This plate closes the test chamber's wall and carries the hinged lid. Datum: chamber axis, y rearward, z = 0 on the underside; the upper face must be at z = 6.

- Wall below: 76 mm outside, 46 bore, gasketed, with four countersunk M4 bolts on a 48 mm square.
- Lid: x ±57, y −67 to 45, underside at z = 6.5, closing on a 50 × 2.5 O-ring against 0.14 bar.
- Hinge: M3 shoulder screws entering from outside at x = ±51.8, y = 40, z = 11.5.
- Latch: an 8 mm stem at y = −46 with a 4 × 14 mm cross pin. It drops through lengthwise along y, then turns under the plate and pulls the lid down. A 12 mm clip holds the stem under the lid and reaches down to z = 5.7.
- Latch switch: hangs below on one M3 screw at (20.6, −46).
- Lid cable: 2.5 mm, plugs already on both ends, passing at (23.5, 36) in a slit rubber grommet for a 6 mm hole.

We build 100 a year.

Hinge, seal and latch all act on this plate, so it is one aluminium milling: their positions then come from one piece. The plan is 114 × 112 mm, to match the lid.

The seal groove runs from 51 to 57.6 mm diameter, 1.6 mm deep. With the 0.5 mm gap the ring is pressed to 2.1 mm, a 16% squeeze. Its 2% stretch on the inner wall keeps it in place when the lid opens. Pressure lifts the lid with at most 0.014 × 2,606 = 36 N.

The latch slot is 19.5 × 8.6 mm and sits 1.25 mm forward of the stem, because the pin swings forward as the lid rises. A 1 mm chamfer underneath lets the pin ride up and draw the lid down.

Two 8 mm lugs take the hinge threads. The cable hole opens to the rear edge through a 3 mm slot, so the cable is laid in with its plugs on.

The model, in CadQuery:

```python
"""Chamber top."""

import cadquery as cq

CLEAR = {2: 2.4, 3: 3.4, 4: 4.5, 5: 5.5, 6: 6.6}
SUNK_HEAD = {3: 6.72, 4: 8.96}
DECK_Z = 157
BUSH_HOLE = 6
PROBE_SIZE, PROBE_SCREW = (23, 8, 7.4), 9  # flat inductive switch
CELL_Y, LATCH_Y = 157, 111
LID_W = 114
LID_FRONT = 90
LID_REAR = 202
PIVOT_Y = 197
PIVOT_Z = 162.5
LUG_W = 8
LID_WALL = 5
STEM_D = 8
CHAMBER_D = 46
CELL_BOLT_SPAN = 48
TOP_T = 6
TOP_Z, LUG_SPAN = DECK_Z - TOP_T, LID_W - 2 * LID_WALL - 0.4
SEAL_D = 50
SEAL_GROOVE = (3.3, 1.6)
SEAL_STRETCH = 1
LID_CABLE_AT = (23.5, 193)
LID_CABLE_SLOT = 3
LID_SWITCH_GAP = 0.6

KEYHOLE = (19.5, STEM_D + 0.6, LATCH_Y - CELL_Y - 1.25)
LATCH_PIN_L = 14
LID_SWITCH_X = LATCH_PIN_L / 2 + LID_SWITCH_GAP + PROBE_SIZE[1] / 2
PIVOT = PIVOT_Y - CELL_Y
LUG_TOP = PIVOT_Z - TOP_Z + 4
KEY_RECESS_H = 1.5
GROOVE_D = (SEAL_D + SEAL_STRETCH, SEAL_D + SEAL_STRETCH + 2 * SEAL_GROOVE[0])  # the ring is stretched 2% onto the inner wall, and stays when the lid opens
KEY_RAMP = 1

top = cq.Workplane("XY", origin=(0, 0, TOP_T))

piece = (
    cq.Workplane("XY")
    .center(0, (LID_FRONT + LID_REAR) / 2 - CELL_Y)
    .rect(LID_W, LID_REAR - LID_FRONT)
    .extrude(TOP_T)
    .edges("|Z")
    .fillet(2)
)

lugs = (
    cq.Workplane("XY", origin=(0, PIVOT, TOP_T))
    .rarray(LUG_SPAN - LUG_W, 1, 2, 1)
    .rect(LUG_W, 9)
    .extrude(LUG_TOP - TOP_T)
    .edges("|Z")
    .fillet(2)
)
pivot_holes = (
    cq.Workplane("YZ", origin=(-LUG_SPAN / 2, PIVOT, PIVOT_Z - TOP_Z))
    .circle(3 / 2)
    .extrude(LUG_SPAN)
)
piece = piece.union(lugs).cut(pivot_holes)

piece = piece.copyWorkplane(top).circle(CHAMBER_D / 2).cutBlind(-TOP_T)
piece = (
    piece.copyWorkplane(top)
    .circle(GROOVE_D[1] / 2)
    .circle(GROOVE_D[0] / 2)
    .cutBlind(-SEAL_GROOVE[1])
)

piece = (
    piece.copyWorkplane(top)
    .center(0, KEYHOLE[2])
    .slot2D(KEYHOLE[0], KEYHOLE[1], 90)
    .cutBlind(-TOP_T)
)
piece = (
    piece.faces("<Z")
    .edges(
        cq.selectors.BoxSelector(
            (-KEYHOLE[1], KEYHOLE[2] - KEYHOLE[0] / 2 - 1, -1),
            (KEYHOLE[1], KEYHOLE[2] + KEYHOLE[0] / 2 + 1, 1),
        )
    )
    .chamfer(KEY_RAMP)  # the latch pin rides up it and draws the lid onto its seal
)
piece = (
    piece.copyWorkplane(top)
    .center(0, KEYHOLE[2])
    .slot2D(KEYHOLE[0] + 3, 15, 90)
    .cutBlind(-KEY_RECESS_H)
)

piece = (
    piece.copyWorkplane(top)
    .rarray(CELL_BOLT_SPAN, CELL_BOLT_SPAN, 2, 2)
    .cskHole(CLEAR[4], SUNK_HEAD[4], 90)
)
piece = (
    piece.copyWorkplane(top)
    .pushPoints([(LID_SWITCH_X + PROBE_SCREW, LATCH_Y - CELL_Y)])
    .hole(3)
)
piece = (
    piece.copyWorkplane(top)
    .pushPoints([(LID_CABLE_AT[0], LID_CABLE_AT[1] - CELL_Y)])
    .hole(BUSH_HOLE)
)
piece = (
    piece.copyWorkplane(top)
    .center(LID_CABLE_AT[0], (LID_CABLE_AT[1] + LID_REAR) / 2 - CELL_Y)
    .rect(LID_CABLE_SLOT, LID_REAR - LID_CABLE_AT[1])
    .cutBlind(-TOP_T)  # the lid's cable is laid in with both its plugs on
)

result = piece
```
